- Keeps a swinging link centred between two housing walls, one of these on each side of the link.
- It sits on a 16.85 mm pin.
- The link's side face is 15.5 mm from the mid-plane and the wall 19 mm. The link must never be clamped, whatever the tolerances.
- The wall's flat ends 9 mm from the pin's axis on the nearest side, then rises with a 6 mm radius.
- Only light side forces; greased.
- 12,000 a year, four to a lock.

There are 3.5 mm between link and wall, and I fill 3.1 of them. The 0.4 mm left on each side is the link's freedom to swing, and it has to cover the scatter of the whole stack.

The outside diameter is a compromise with the wall's radius. A ring of 27 mm would climb about 1.6 mm up the curve and jam the link. At 22 mm with 0.5 mm chamfers, the flat face reaches 10.5 mm from the axis, where the wall has risen only 0.2 mm. The play absorbs that, and the ring still has a 2 mm flat face all round to guide the link.

The bore is 17 mm, free on the pin. Nothing loads it but side rubbing in grease, so free-cutting steel 11SMnPb30 is enough. It is turned and parted off from bar, tumbled and zinc plated.

The part in FreeCAD (millimetres):

```python
"""Link spacer."""

import FreeCAD as App
import Part
from FreeCAD import Vector

LOOSE = 0.4
EDGE = 0.5
FACE = 22
WALL = 3
INSIDE = FACE - WALL
PIN_D = 17
SPACER_D = 22
JAW_W = 14
CHEEK_T = 8
CHEEK_Z = JAW_W / 2 + EDGE
CHEEK_FACE = CHEEK_Z + CHEEK_T
outside = SPACER_D
bore = PIN_D
length = INSIDE - CHEEK_FACE - LOOSE
edge = EDGE

body = Part.makeCylinder(outside / 2, length)
rims = [e for e in body.Edges if isinstance(e.Curve, Part.Circle)]
body = body.makeChamfer(edge, rims)

hole = Part.makeCylinder(bore / 2, length + 2, Vector(0, 0, -1))
result = body.cut(hole)

Part.show(result)
```
